The last stretch of a drone's wing needs a beam to carry its lift inboard. There is one in each wing, so 240 are needed a year.

x is measured outboard from the aircraft's centreline, in mm.
- The beam is bonded into the end of a square tube with a 16.25 bore. That tube ends at x 1,260 and is free inside back to x 800, where it begins.
- It must pass through a 4 mm rib centred on x 1,500 and may stand out a little beyond it.
- At x 1,500 the skins' inner faces lie 9.7 above the beam's axis and 11.4 below it; the upper one falls to 9.3 by 8 mm behind the axis. Leave at least 1 for adhesive and uneven skins.
- At 3.8 g the wing outboard of x 1,260 lifts with 92 N, which bends the beam there with 21 N m.
- It is sealed inside the wing, at -10 to 40 °C.

A stock square tube of 6061-T6, 15.875 mm with a 0.9 mm wall, slides into the 16.25 mm bore with 0.19 mm a side for epoxy. Being square, it can't turn in its socket.

The bending is worst where the larger tube ends: 21 N m / 255 mm³ gives about 80 MPa, against a yield near 276 MPa. The next stock size, 19.05 mm, would foul the upper skin at its rear corner if carried out to the tip. This one leaves 1.3 mm there.

It is 315 mm long. Of that, 70 mm sits in the larger tube, over four times its own width, to spread the bending into the bond. The outer end stands 3 mm beyond the rib, so the rib can be glued over its full thickness. It is sawn to length and deburred, and the faces to be glued are abraded and degreased just before bonding.

CAD program (build123d, mm):

```python
"""Outer spar. Here x runs outboard from its inner end, which lies 1,190 from the aircraft's centreline; y and z are measured from its axis."""

from build123d import *

OUTER_SPAR = (15.875, 0.9)
OUTER_SPAR_FROM = 1190
OUTER_SPAR_TO = 1505
stock = OUTER_SPAR
start = 0
end = OUTER_SPAR_TO - OUTER_SPAR_FROM
holes = ()

with BuildPart() as tube:
    with BuildSketch(Plane.YZ.offset(start)):
        Rectangle(stock[0], stock[0])
        Rectangle(stock[0] - 2 * stock[1], stock[0] - 2 * stock[1], mode=Mode.SUBTRACT)
    extrude(amount=end - start)
    for x, d, wall in holes:
        with Locations((x, 0, wall * stock[0] / 2)):
            Hole(d / 2, stock[0] / (2 if wall else 1))

result = tube.part
```
